Near the ground, a dollhouse cabinet has a small open shelf in the outer corner between each side panel and the back. It carries up to 1 N. Measured from that corner, the back's edge is 22 mm out and the side's front edge about 37 mm forward. The side is 3 mm thick and has a through mortise, 10.2 x 3.2 mm, centred 11 mm forward. Behind it, against the side's inner face, lies the edge of another shelf at the same level. A second mortise, 25 mm forward, is already filled by that shelf's tenon. The back offers a slot 3.2 mm high and 3 mm deep, from 3.5 to 17.5 mm out. Side and back are joined first. Left and right are both needed, 400 pieces a year in all.

Only one mortise in the side is free, so the shelf has one tenon there and one in the back, each 10 mm wide. For 1 N that is ample. The side tenon is 2.8 mm long in a 3 mm panel, because a full-length one could touch the shelf inside and keep this one from closing up.

The rear tenon is centred 9 mm out. It can enter the slot with the shelf held away from the side, and then slide inward with it.

The plan is 22 mm along the back, level with the back's edge, and 32 mm along the side, with a curved front between them. I laser-cut it from 3 mm birch plywood and paint it. Turned over, the same piece fits the other corner.

CAD program (CadQuery, mm):

```python
"""Lower shelf."""

import cadquery as cq

T = 3                                   # birch plywood of the panels, drum-sanded to within 0.05 of this before it is cut
TENON, PLAY = 10, 0.2
LEAD = 0.8                              # chamfered tips lead the tenons into the back
CORNER_TENON = 9                        # outward from the side, into the back
REAR_TENON = -11
LOWER_SHELF = [(22, 0), (21.5, -4), (19, -9.5), (14, -16), (7.5, -22.5), (3, -28), (1.5, -32)]


def tenon():
    """Along +y from its shoulder, with a chamfered tip."""
    return (
        cq.Workplane("XY")
        .box(TENON, T, T, centered=(True, False, False))
        .edges("|Z and >Y")
        .chamfer(LEAD)
    )


face = (
    cq.Workplane("XY")
    .lineTo(*LOWER_SHELF[0])
    .spline(LOWER_SHELF[1:], includeCurrent=True)
    .lineTo(0, -32)
    .close()
)

side_tenon = (
    cq.Workplane("XY")
    .center(PLAY - T / 2, REAR_TENON)
    .rect(T, TENON)
    .extrude(T)
)

result = (
    face.extrude(T)
    .union(tenon().translate((CORNER_TENON, 0, 0)))
    .union(side_tenon)
)
```
